Design the car-side frame of a toy crawler's track unit. It carries the road wheels from the hub and lets the unit rock. Datum: hub axis and the belt's middle plane; x along, y up, z toward the car.

The hub journal is 10.6 mm across. It turns with the sprocket up to z 15, then stands still from 15.4 to 19.4. The axle's tube ends at z 19.4. Two fixed tabs on the axle, at radius 9.2 to 12 and ±3.5 high, reach in to z 12.7, one on each side of the hub. From z 15 toward the car they begin at radius 7.6. They must stop the unit at 20° each way.

Five 2.5 mm wheel axles pass at (0, −35.8), (±25, −35.8) and (±44.5, −14). Their wheels have radius 11.5 and start at z 4. The sprocket has radius 20.5 and its teeth reach z 6; its hub runs on to a 12.8 mm shoulder at z 12.7. The belt's inner teeth, 7 mm wide, run between the two wheels of each pair and reach 3.2 mm inside their rims. The outer frame meets this one at z 0, with 2.4 mm pegs at (±12.5, −30) and 2.1 mm screw pilots at (±27.3, −14).

Load: 50 N on one wheel pair, shared by two frames. Grit, 240,000 a year.

Wheels and sprocket leave two free layers: a thin one near the belt's middle, and one beyond the sprocket. A 3.7 mm beam in the first carries the wheel axles. Two posts between sprocket and end wheels join it to wings and a hub disc, which start at z 13.

It is injection moulded in ABS. The beam is cored to a 1.4 mm skin and rim, with 5.6 mm bosses round the axles. At a boss the pressure is 25 N / (2.5 × 3.7) = 2.7 MPa.

The hub bore is 10.85 mm and runs from z 13 to 19, so it rides on both parts of the journal. Each window spans 40.8° either side of level. A tab corner stands at 20.8°, and 20° of rock is left. The screw heads sit deep in the posts, 1.8 mm from the joint, so short screws reach the outer frame.

CAD program (FreeCAD, mm):

```python
"""Inner track frame."""

from math import atan2, degrees, radians, sqrt, tan

import FreeCAD as App
import Part
from FreeCAD import Vector

HUB_Z = 51  # on a flat floor, with both axles and all track units level
TRACK_V = 96  # middle of a belt from the middle of the car
WALL = 1.6
DRAFT = 1
FINE_DRAFT = 0.6  # ribs, bores and journals
LARGE = dict(d=2.6, pilot=2.1, clear=2.9, head=5.5, boss=5.6)  # holes for the 2.6 mm tapping screws
SEAT = 1.8  # plastic under a screw's head
BELT_T = 2.2
LUG_H = 2.1
BELT_GRIP = 0.6  # a belt is moulded so much inside its wheels all round, and stretches 1% over them
SPROCKET_R = 20.5
WHEEL_R = 11.5
WHEEL_DROP = HUB_Z - WHEEL_R - BELT_T - LUG_H + BELT_GRIP
ROAD_X, END_X, END_DROP = 25, 44.5, 14
STATIONS = [(-END_X, -END_DROP), (-ROAD_X, -WHEEL_DROP), (0, -WHEEL_DROP), (ROAD_X, -WHEEL_DROP), (END_X, -END_DROP)]
WHEEL_AXLE_D = 2.5
BEAM_T = 3.7
WING_Z = 13
INNER_DISC_R = 15
FRAME_SCREWS = [(-27.3, -14), (27.3, -14)]
FRAME_PEGS = [(-12.5, -30), (12.5, -30)]
JOURNAL_IN = 10.6
SPROCKET_END = -15
ROCK = 20
TAB_IN = 9.2
TAB_OUT = 12
TAB_T = 3.5
NOSE_V = TRACK_V + SPROCKET_END - 0.4  # end of the bush or knuckle that the inner frame rides on
TUBE_V = NOSE_V - 4
UP = Vector(0, 0, 1)


def outline(points, z=0):
    return Part.makePolygon([Vector(x, y, z) for x, y in points + points[:1]])


def pad(wire, height):
    return Part.Face(wire).extrude(Vector(0, 0, height))


def ring_sector(r0, r1, middle, half, z0, z1):
    sector = Part.makeCylinder(r1, z1 - z0, Vector(0, 0, z0), UP, 2 * half)
    sector = sector.cut(Part.makeCylinder(r0, z1 - z0, Vector(0, 0, z0)))
    return sector.rotated(Vector(0, 0, 0), UP, middle - half)


def post(d, z0, z1, at=(0, 0), draft=DRAFT):
    """A round boss or pocket, d across at z0, that narrows toward z1."""
    height = abs(z1 - z0)
    return Part.makeCone(d / 2, d / 2 - height * tan(radians(draft)), height,
                         Vector(at[0], at[1], z0), Vector(0, 0, 1 if z1 > z0 else -1))


def hole(d, z0, z1, at=(0, 0)):
    return Part.makeCylinder(d / 2, abs(z1 - z0), Vector(at[0], at[1], min(z0, z1)))


def screw_seat(screw, face, seat, through, at):
    """A counterbore from face down to seat, and the clearance hole from there on."""
    head = screw["head"] + 2 * abs(face - seat) * tan(radians(FINE_DRAFT))
    return [post(head, face, seat, at, FINE_DRAFT), hole(screw["clear"], seat, through, at)]


def hanging_arc(half, end, middle, x, grow, z):
    """The arc through (-half, end), (0, middle) and (half, end), its radius larger by grow, from -x to x."""
    sag = end - middle
    r = (half ** 2 + sag ** 2) / (2 * sag)
    y = middle + r - sqrt((r + grow) ** 2 - x ** 2)
    return Part.Arc(Vector(-x, y, z), Vector(0, middle - grow, z), Vector(x, y, z)).toShape()


def wing_outline(s):
    points = [(9, 0.6), (27, -9.7), (31.2, -9.7), (31.2, -18.3), (24.2, -18.3), (23.2, -17.3), (5, -10.5)]
    return outline([(s * x, y) for x, y in points], WING_Z)


def beam_outline(z=0, inset=0):
    top = hanging_arc(24, -17.6, -SPROCKET_R - 1.1, 24 + inset, inset, z)
    corners = [Vector(x, y, z) for x, y in ((24, -17.6), (24, -10.2), (33, -10.2), (46.5, -9), (49.5, -12), (49, -17), (29, -39), (26, -40.5), (0, -40.5))]
    right = []
    for a, b, c in zip(corners, corners[1:], corners[2:]):
        u = (b - a).normalize()
        v = (c - b).normalize()
        inward = Vector(u.y + v.y, -u.x - v.x, 0)
        right.append(b + inward * (inset / (1 + u.dot(v))))
    left = [Vector(-p.x, p.y, p.z) for p in reversed(right)]
    sides = Part.makePolygon([top.Vertexes[-1].Point] + right + left + [top.Vertexes[0].Point])
    return Part.Wire([top] + sides.Edges)


def guard_outline(z, inset=0):
    x = 25 - inset
    upper = hanging_arc(25, -17.5, -SPROCKET_R - 1.3, x, inset, z)
    lower = hanging_arc(25, -18.9, -SPROCKET_R - 2.6, x, -inset, z)
    right = Part.LineSegment(upper.Vertexes[-1].Point, lower.Vertexes[-1].Point).toShape()
    left = Part.LineSegment(lower.Vertexes[0].Point, upper.Vertexes[0].Point).toShape()
    return Part.Wire([upper, right, lower, left])


def track_frame(disc):
    """What the outer and the inner frame share: beam, guard rib, two posts, wings and hub disc."""
    core_out = pad(beam_outline(inset=1.4), BEAM_T - 1.4)
    core_out = core_out.cut([hole(5.6, 0, BEAM_T, at) for at in STATIONS + FRAME_PEGS])
    beam = Part.makeLoft([beam_outline(), beam_outline(BEAM_T, BEAM_T * tan(radians(DRAFT)))], True, True)
    body = beam.cut(core_out)

    z0, z1 = BEAM_T - 0.5, 9
    guard = Part.makeLoft([guard_outline(z0), guard_outline(z1, (z1 - z0) * tan(radians(FINE_DRAFT)))], True, True)
    body = body.fuse(guard)

    for s in (-1, 1):
        ends = [outline([(s * x, y) for x, y in ((inner, -7.7 - less), (27, -9.5 - less), (31.4 - less, -9.5 - less), (31.4 - less, -18.5 + less), (inner, -18.5 + less))], z)
                for z, inner, less in ((0, 23.4, 0), (WING_Z, 23.2, 0.2))]
        body = body.fuse(Part.makeLoft(ends, True, True))
        wing = pad(wing_outline(s), 2.4)
        pocket = outline([(s * x, y) for x, y in ((11, -2), (22.5, -8.6), (22.5, -16.7), (7, -10))], WING_Z + WALL)
        body = body.fuse(wing.cut(pad(pocket, 2.4 - WALL)))

    body = body.fuse(Part.makeCylinder(disc, 3, Vector(0, 0, WING_Z)))
    body = body.cut(Part.makeCone(disc - 1.5, disc - 1.2, 3 - WALL, Vector(0, 0, WING_Z + WALL)))
    return body.cut([post(WHEEL_AXLE_D + 0.24, BEAM_T, 0, at, FINE_DRAFT) for at in STATIONS])


def frame_bearing(body, bore, end):
    body = body.fuse(post(bore + 3.4, WING_Z + 1, end))
    lead_in = Part.makeCone(bore / 2 + 0.4, bore / 2, 0.4, Vector(0, 0, WING_Z))
    journal = Part.makeCone(bore / 2, bore / 2 + 0.06, end - WING_Z - 0.4, Vector(0, 0, WING_Z + 0.4))
    return body.cut(lead_in).cut(journal)


frame = track_frame(INNER_DISC_R)
frame = frame_bearing(frame, JOURNAL_IN + 0.25, TRACK_V - TUBE_V - 0.4)
for middle in (0, 180):  # the axle's tabs stand in these windows
    frame = frame.cut(ring_sector(TAB_IN - 0.5, TAB_OUT + 1, middle, ROCK + degrees(atan2(TAB_T, TAB_IN)), WING_Z, WING_Z + WALL))
for at in FRAME_SCREWS:
    for cutter in screw_seat(LARGE, WING_Z + 2.4, SEAT, 0, at):
        frame = frame.cut(cutter)
for at in FRAME_PEGS:
    frame = frame.cut(post(2.55, 0, BEAM_T, at, FINE_DRAFT))

result = frame.removeSplitter()
Part.show(result)
```
